On our robot's coil-over dampers a threaded collar sets the spring's preload. It carries the spring, up to about 1010 N, but vibration would turn it. Design the part that locks it, 1200 a year.

The damper's body has an M14 × 1 thread that ends 7.5 mm below the centre of the upper eye. At its highest setting the preload collar's back face lies 11.5 mm below that centre. The eye is 12.8 mm across. The stud that holds it widens beside the damper and leaves 13 mm from the damper's axis. Dealers adjust it by hand, in place, often with muddy fingers.

A second collar on the same thread, tightened against the first, locks both by friction and needs no tool or extra screw. Between the preload collar and the thread's end lie 4 mm, so I make it 3.5 mm thick. That gives about three turns of an M14 × 1 thread, enough for hand tightening. The spring pushes the preload collar towards this one, which once tight can take over the whole 1010 N. Sheared over half the pitch, three turns offer π × 13 × 3 × 0.5 = 61 mm², so the stress is about 17 N/mm²; 6061-T6 yields in shear at about 160.

Its outside is 20 mm. The 10 mm radius stays 3 mm inside the room beside the stud and still leaves 3 mm of wall round the thread for a grip. The rim is to be knurled for muddy fingers. The bore also passes over the 12.8 mm eye, so the collar comes off without opening the damper.

It is turned from 6061 bar, with 0.4 mm chamfers on both outer edges, and anodised against wet and grit.

The part in FreeCAD (millimetres):

```python
"""Lock collar. z = 0 is the face against the preload collar, 11.5 mm below the eye's centre at the highest setting; z points to the eye."""

import FreeCAD as App
import Part
from FreeCAD import Vector

COLLAR_THREAD = 14
COLLAR_T = 3.5
LOCK_D = 20


def rims(part, *places):
    """The circular edges about z at each (diameter, z)."""
    circles = [e for e in part.Edges if isinstance(e.Curve, Part.Circle)]
    return [e for e in circles if any(abs(2 * e.Curve.Radius - d) < 0.001 and (e.Curve.Center - Vector(0, 0, z)).Length < 0.001 for d, z in places)]


collar = Part.makeCylinder(LOCK_D / 2, COLLAR_T)
collar = collar.cut(Part.makeCylinder(COLLAR_THREAD / 2, COLLAR_T))
collar = collar.makeChamfer(0.4, rims(collar, (LOCK_D, 0), (LOCK_D, COLLAR_T)))

result = collar
Part.show(result)
```
